Floor of a drone's nose: it carries electronics and stops the tank from sliding forward. 1,000 a year, in spray and dust.

Datum: aircraft centreline, y back from the aircraft's centre. The top face lies against the front end member, which has M4 threads at x = ±30 and ±95, y = -251.5.

Also to be held:
- tank lock, two M4 at x = -75.5, y = -211 and -237
- radar bracket, M4 at (±20, -276)
- two modules, M3 from below at x = ±56 and ±80, y = -281
- circuit board on M3 studs at (±55, -207) and (±55, -235)
- canopy, M3 from above at (±70, -190)
- two cable grommets for 16 mm holes at (±92, -216)

The tank's front is at y = -174 and needs 1.5 mm of play. The canopy's outside runs through (±58, -317), (±122, -285) and (±129, -196). In a nose-down landing the full tank may push forward with 216 N.

Everything here bolts to one level, so a flat plate will do: 5052-H32, laser-cut, tapped in a jig and anodised.

I make it 3 mm thick. That gives six turns of M3 thread for the board and the canopy, so these need no nuts underneath. Parts with M4 bolts or screws from below get plain 4.5 or 3.4 mm holes.

The rear edge lies at y = -175.5, 1.5 mm ahead of the tank, and is itself the stop. The tank's 216 N then runs in the plane of the sheet to the four M4 screws, 54 N each.

In front the outline follows the canopy's plan just inside its outer face, and the sides run back almost straight. The corners have a 3 mm radius. Between x = ±52 the front edge steps back to y = -303.

CAD program (FreeCAD, mm):

```python
"""Nose deck."""

import FreeCAD as App
import Part
from FreeCAD import Vector

CLEAR = {3: 3.4, 4: 4.5, 5: 5.5, 6: 6.6}
BAR_W = 17
END_OUT = 260
END_Y = END_OUT - BAR_W / 2
DECK_SCREWS = (-95, -30, 30, 95)
DECK_T = 3
TANK_WELL_FRONT = -174
TANK_PLAY = 1.5
PLUNGER_THREAD = 26
ANGLE_SCREWS = [(x, 6.5) for x in (9, 35)]
TANK_LOCK_X = 69
NOSE_LUG = (70, -190)
HUB_BOARD_Y = -221
HUB_BOARD_HOLES = [(x, y) for x in (-55, 55) for y in (-14, 14)]
RADAR_Y = 290
BRACKET_SCREW = (20, 14)
BOX_AT = (68, -281)
BOX_SCREW = 12
GROMMET_AT = (92, -216)


def mirrored_x(half):
    return [*half, *((-x, y) for x, y in reversed(half))]


def plate(outline, radius, holes, thickness):
    """A flat piece with rounded corners and round holes (x, y, d)."""
    points = [Vector(x, y, 0) for x, y in outline]
    face = Part.Face(Part.makePolygon(points + points[:1]))
    body = face.extrude(Vector(0, 0, thickness))
    corners = [e for e in body.Edges if e.BoundBox.ZLength > thickness / 2]
    body = body.makeFillet(radius, corners)
    return body.cut([Part.makeCylinder(d / 2, thickness, Vector(x, y, 0)) for x, y, d in holes])


SIDES = (-1, 1)
NOSE_DECK = mirrored_x([(52, -303), (59, -315), (121, -284), (122, TANK_WELL_FRONT - TANK_PLAY)])  # its rear edge stops the tank
CORNER_R = 3
TANK_LOCK_Y = TANK_WELL_FRONT - TANK_PLAY - 0.5 - PLUNGER_THREAD
NOSE_DECK_HOLES = [
    *((-TANK_LOCK_X - y, TANK_LOCK_Y - x, CLEAR[4]) for x, y in ANGLE_SCREWS),
    *((x, -END_Y, CLEAR[4]) for x in DECK_SCREWS),
    *((s * BRACKET_SCREW[0], BRACKET_SCREW[1] - RADAR_Y, CLEAR[4]) for s in SIDES),
    *((s * BOX_AT[0] + t * BOX_SCREW, BOX_AT[1], CLEAR[3]) for s in SIDES for t in SIDES),
    *((s * GROMMET_AT[0], GROMMET_AT[1], 16) for s in SIDES),
]
# M3 threads right through the deck, at their nominal diameter
NOSE_DECK_TAPS = [
    *((x, y + HUB_BOARD_Y, 3) for x, y in HUB_BOARD_HOLES),
    *((s * NOSE_LUG[0], NOSE_LUG[1], 3) for s in SIDES),
]

result = plate(NOSE_DECK, CORNER_R, NOSE_DECK_HOLES + NOSE_DECK_TAPS, DECK_T)
Part.show(result)
```
